Where a cross tube meets a side frame on a folding doll stroller, its end must turn about two axes at right angles. This bracket lies flat against the side frame on a 4 mm rivet, the datum. A second 4 mm rivet, square to the first, holds the 11 mm cross tube with its axis 12.5 mm off the face that the bracket lies on. At four places that face is the frame's, at two a 3 mm spacer's, and at two the web of another bracket on the same rivet. On the webs of these last two lies an 11 mm seat tube, held by that rivet too. At four places the tube passes over the first rivet, with its axis 3.8 mm from that rivet's; at the other four it lies beyond, at 18.2 mm or more. The first rivet's clinch stands 1 mm high. The tube pushes or pulls with up to an estimated 150 N. With eight to a stroller, 800,000 are needed a year.

Eight places and 800,000 a year call for one shape and one tool. It is an L in PP, 14 mm wide and 3 mm thick. The web takes the first rivet, and the flange stands up from it with the second.

The flange's inner face is 9.5 mm from the first rivet's axis at its foot and, with the draft, 9.6 mm at the hole. That leaves 0.3 mm play to a tube on the inside at 3.8 mm, and the same to one on the outside at 18.2 mm. With the stroller folded, the tube's underside is about 7 mm above the face that the bracket lies on. With it open, the tube slants toward that face at up to 38 degrees, and the edge of its plugged end, 6.2 mm past the second rivet, comes down to 4.8 mm. The clinch reaches 4.2 mm with the first rivet's play, so the tube clears the web by 1.8 mm but the clinch by only about 0.6 mm.

The draft leaves the flange 2.78 mm thick at its hole, so the rivet bears on it at 150 / (4 x 2.78) = 13.5 MPa. Bending at the corner of the L is the harder case and must be tested. A sharp inner corner would raise the stress just there, so it has a radius of 1 mm. This starts 8.5 mm from the first rivet's axis, just clear of the other bracket's web, which comes out to 8.4 mm at the two places where one lies on this. Both ends are round, so they can turn close to their neighbours. The mould parts under the web, and a side pin cores the flange's hole.

The part in CadQuery (millimetres):

```python
"""Angle bracket. The web lies on z = 0 against the frame; the flange stands on its +y side."""

import cadquery as cq

HOLE = 4.2
CORE_DRAFT = 0.5
LEAF, BRACKET_WIDE, FLANGE_OFF, FLANGE_HOLE = 3, 14, 9.5, 12.5  # angle bracket
INNER_R = 1  # in the corner of the L; a larger one would run under the other bracket's web

flange_outline = (
    cq.Workplane("XZ")
    .slot2D(2 * FLANGE_HOLE + BRACKET_WIDE, BRACKET_WIDE, 90)
    .moveTo(0, FLANGE_HOLE)
    .circle(HOLE / 2)
    .extrude(-20)
)
flange = (
    cq.Workplane("XY")
    .moveTo(0, FLANGE_OFF + LEAF / 2)
    .rect(BRACKET_WIDE, LEAF)
    .extrude(FLANGE_HOLE + BRACKET_WIDE / 2, taper=CORE_DRAFT)
    .intersect(flange_outline)
)

bracket = (
    cq.Workplane("XY")
    .moveTo(-BRACKET_WIDE / 2, 0)
    .threePointArc((0, -BRACKET_WIDE / 2), (BRACKET_WIDE / 2, 0))
    .lineTo(BRACKET_WIDE / 2, FLANGE_OFF + LEAF / 2)
    .lineTo(-BRACKET_WIDE / 2, FLANGE_OFF + LEAF / 2)
    .close()
    .extrude(LEAF, taper=CORE_DRAFT)
    .moveTo(0, 0)
    .circle(HOLE / 2)
    .cutBlind(LEAF)
    .union(flange)
    .edges(cq.NearestToPointSelector((0, FLANGE_OFF, LEAF)))
    .fillet(INNER_R)
)

result = bracket
```
